All connections of a bench robot enter through the back of its base, which is 156 mm wide and 143 mm high. We need the panel that closes it and carries them. Seen from outside and measured from the middle of the bottom edge (to the right, up), the base has M3 threads at (0, 134), (±63, 134), (±66, 72) and (±68, 12).

The power housing centres on (0, 53): four M4 screws on 83 × 32, round an inside of 64 × 34 that must stay open to the wires. The signal socket centres on (0, 102): a 41 × 9.4 shell and two M3 posts 47.04 apart. An M10 air union goes at (44, 112) and an M4 earth stud at (42, 90). Students will tug at the plugs, and the panel must be earthed. 500 a year.

Plugs get pulled, and the power housing's screws must be tightened from outside with nobody holding a nut. That points to steel sheet with pressed-in nuts. I take 2.28 mm S235, which also holds the pressed earth stud.

The outline is 155.4 × 141 mm, just inside the base's edges. Seven 3.4 mm holes meet the threads.

The power opening is 66 × 35 mm, 1 mm beyond the housing's inside at each end. Round it are four 5.4 mm holes for M4 clinch nuts. The signal opening is 41.2 × 11 mm. It can't be longer, since only 1.4 mm of metal is left between it and each post hole. The air union has a 10.2 mm hole.

Openings are laser cut; the holes for nuts, posts and stud are drilled to size. The panel is painted, with the stud's seat masked so that the earth contact is bare metal.

CAD program (FreeCAD, mm):

```python
"""Rear panel."""

import FreeCAD as App
import Part
from FreeCAD import Vector


def moved(points, centre):
    return [(centre[0] + u, centre[1] + v) for u, v in points]


def mirrored(points):
    """The points, then their images across the first axis in reverse."""
    return [*points, *((u, -v) for u, v in points[::-1] if abs(v) > 1e-6)]


def grid(u, v):
    return mirrored([(-u / 2, v / 2), (u / 2, v / 2)])


CLEAR = {3: 3.4}
PANEL_SHEET = 2.28
BASE_HALF = 78
BASE_TOP = 143
PANEL_SCREWS = mirrored([(134, 0), (134, 63), (72, 66), (12, 68)])  # as (z, y)
POWER_PLUG_Z, ENCODER_PLUG_Z = 53, 102
POWER_SCREWS = grid(83, 32)  # size 10B bulkhead housing, EN 175301-801
DSUB_CUTOUT = (41.2, 11)
DSUB_SCREWS = [(-23.52, 0), (23.52, 0)]
AIR_INLET, EARTH_STUD = (44, 112), (42, 90)


def oblong(u0, u1, v0, v1, radius):
    """A block as thick as the sheet, with rounded upright edges."""
    block = Part.makeBox(u1 - u0, v1 - v0, PANEL_SHEET, Vector(u0, v0, 0))
    upright = [e for e in block.Edges if abs(e.CenterOfMass.z - PANEL_SHEET / 2) < 1e-6]
    return block.makeFillet(radius, upright)


def cutout(width, height, radius, centre):
    u, v = centre
    return oblong(u - width / 2, u + width / 2, v - height / 2, v + height / 2, radius)


def holes(spots, d):
    return [Part.makeCylinder(d / 2, PANEL_SHEET, Vector(u, v, 0)) for u, v in spots]


PANEL_CUTS = {  # for self-clinching nuts, jack posts and the earth stud
    "power housing": holes(moved(POWER_SCREWS, (0, POWER_PLUG_Z)), 5.4),
    "encoder socket": holes(moved(DSUB_SCREWS, (0, ENCODER_PLUG_Z)), 3.1),
    "earth stud": holes([EARTH_STUD], 4),
}

part = oblong(0.3 - BASE_HALF, BASE_HALF - 0.3, 1, BASE_TOP - 1, 2)
tools = holes([spot[::-1] for spot in PANEL_SCREWS], CLEAR[3])
tools += holes([AIR_INLET], 10.2)
tools.append(cutout(66, 35, 3, (0, POWER_PLUG_Z)))
tools.append(cutout(*DSUB_CUTOUT, 2, (0, ENCODER_PLUG_Z)))
for cut in PANEL_CUTS.values():
    tools += cut

result = part.cut(tools)
Part.show(result)
```
